Between a brake piston's nose and its return spring sits a piece that passes on 26 to 56 N, keeps a rubber cup on the nose, and ends the stroke when the system is empty, then taking up to 3.2 kN. With the nose's end face as datum, the nose is 8 mm across and has a 4.7 mm hole, 5 mm deep with a 5.6 mm mouth; the spring, 7.4 mm inside and 9.6 mm outside, bears 2 mm ahead of the datum, and a flat face with a 3.3 mm central outlet lies 38 mm ahead at rest and must be met after 16 mm without being closed. It lives in brake fluid inside a 14 mm bore, and 50,000 a year are required.

Pin, flange and stem lie on one axis without undercuts, so the piece is cold headed from C10C wire, then slotted and zinc plated.

The 4.5 mm pin drops into the nose's hole and stops 0.5 mm short of its floor, so the flange carries the load. At 10.5 mm the flange overlaps both the spring and the inner lip of the cup, and leaves the bore open for fluid.

The 7 mm stem guides the spring from inside. It ends 22 mm ahead of the nose, so it meets the flat face after exactly 16 mm. Its slotted tip lands on about 19 mm² round the outlet, which gives 3,200 / 19 = 168 MPa. The slot, 1.5 mm wide and 2 mm deep, lets fluid reach the outlet with the tip on the face. Edges and steps have 0.3 mm radii, as heading asks.

The part in CadQuery (millimetres):

```python
"""Spring seat. z = 0 lies on the plunger's nose."""

import cadquery as cq

BODY_L = 92
STROKE = 16
PRIMARY_Y = 37
SEAT_W = 4.5
NOSE_Y = PRIMARY_Y + SEAT_W
SEAL_T = 1.5
SHANK_L = 18.5
POCKET_L = 4.5
FITTING_Y = BODY_L + SEAL_T
FLANGE_D, FLANGE_T, STEM_D, PIN_D, PIN_L, SEAT_R = 10.5, 2, 7, 4.5, 4.5, 0.3
SLOT_W, SLOT_L = 1.5, 2  # keeps the outlet open when the stem lies on it
SPRING_Y = NOSE_Y + FLANGE_T
SPRING_L = FITTING_Y - SHANK_L + POCKET_L - SPRING_Y
STEM_L = SPRING_L - STROKE

tip = FLANGE_T + STEM_L
seat = (
    cq.Workplane("XZ")
    .polyline([(0, -PIN_L), (PIN_D / 2, -PIN_L), (PIN_D / 2, 0), (FLANGE_D / 2, 0), (FLANGE_D / 2, FLANGE_T),
               (STEM_D / 2, FLANGE_T), (STEM_D / 2, tip), (0, tip)])
    .close()
    .revolve(360, (0, 0, 0), (0, 1, 0))
    .edges("%CIRCLE")
    .fillet(SEAT_R)
)
slot = cq.Workplane("XY", origin=(0, 0, tip)).box(FLANGE_D, SLOT_W, 2 * SLOT_L)

result = seat.cut(slot)
```
